Cover for the back of a robot joint's motor, where the cables turn round into a hollow shaft.
- It sits on a machined ring, 160 mm across, round an opening of 122 mm.
- Four M4 threads lie on a 143 mm circle.
- Measured from that ring, the cables rise up to 32 mm, in bends of 26 mm radius. They move as the joint turns.
- It carries no load beyond a knock from a hand or a tool.
- Weld spatter and dust fall on it.
- It comes off for service at the plugs.
- 24 are needed a year.

A shallow round cup at 24 a year is a job for metal spinning: one simple former, where a press tool would never pay. I choose 3003-H14 in 2 mm, which is soft enough to spin and stiff enough to take a knock.

The body is 126 mm across outside and so 122 inside, flush with the opening, and no edge stands in the cables' way. It is 41 mm high, 39 inside, which leaves 7 mm above the highest cable. The inner edge at the top has a 12 mm radius. This suits the spinning and still lies outside the cables' own 26 mm bends.

The flange is 156 mm across, just inside the machined ring. Its four 4.5 mm holes lie 8.5 mm outside the body, which clears the screw heads and the small radius at the root.

CAD program (build123d, mm):

```python
"""Motor cap."""

import math
from types import SimpleNamespace as Sizes
from build123d import *

def circle(pcd, n, start=None, x=0, y=0):
    """A bolt circle; unless start is given, its holes straddle the x axis."""
    turns = [math.radians((180 / n if start is None else start) + 360 * k / n) for k in range(n)]
    return [(x + pcd / 2 * math.cos(t), y + pcd / 2 * math.sin(t)) for t in turns]


CLEAR = {2: 2.4, 2.5: 2.9, 3: 3.4, 4: 4.5, 5: 5.5, 6: 6.6, 8: 9, 10: 11, 12: 13.5, 16: 17.5, 20: 22, 24: 26}
MAIN_CAP = Sizes(d=126, h=41, wall=2, flange=156, holes=circle(143, 4), m=4, screw=10, edge=12, root=4)


def rounds(d, spots, z0, z1, on=Plane.XY, mode=Mode.ADD):
    with Locations(*[on.location * Pos(x, y, (z0 + z1) / 2) for x, y in spots]):
        Cylinder(d / 2, abs(z1 - z0), mode=mode)


def holes(d, spots, z0, z1, on=Plane.XY):
    rounds(d, spots, z0, z1, on, Mode.SUBTRACT)


def spun(profile, on=Plane.XY):
    """A solid of revolution about the plane's normal. Points: radius, height, and the radius of an arc that leads there."""
    with BuildPart() as solid:
        with BuildSketch(Plane(on.origin, on.x_dir, -on.y_dir)):
            with BuildLine():
                for a, b in zip(profile, profile[1:] + profile[:1]):
                    RadiusArc(a[:2], b[:2], b[2]) if len(b) > 2 else Line(a[:2], b)
            make_face()
        revolve(axis=Axis(on.origin, on.z_dir))
    return solid.part


def cap_inside(s):
    r, top = s.d / 2 - s.wall, s.h - s.wall
    return [(0, top), (r - s.edge, top), (r, top - s.edge, s.edge), (r, s.root), (r + s.root, 0, -s.root), (s.flange / 2, 0)]


s = MAIN_CAP

r, edge, root = s.d / 2, s.edge + s.wall, s.root - s.wall
with BuildPart() as p:
    add(spun(cap_inside(s) + [(s.flange / 2, s.wall), (r + root, s.wall), (r, s.root, root), (r, s.h - edge), (r - edge, s.h, -edge), (0, s.h)]))
    holes(CLEAR[s.m], s.holes, 0, s.wall)

result = p.part
```
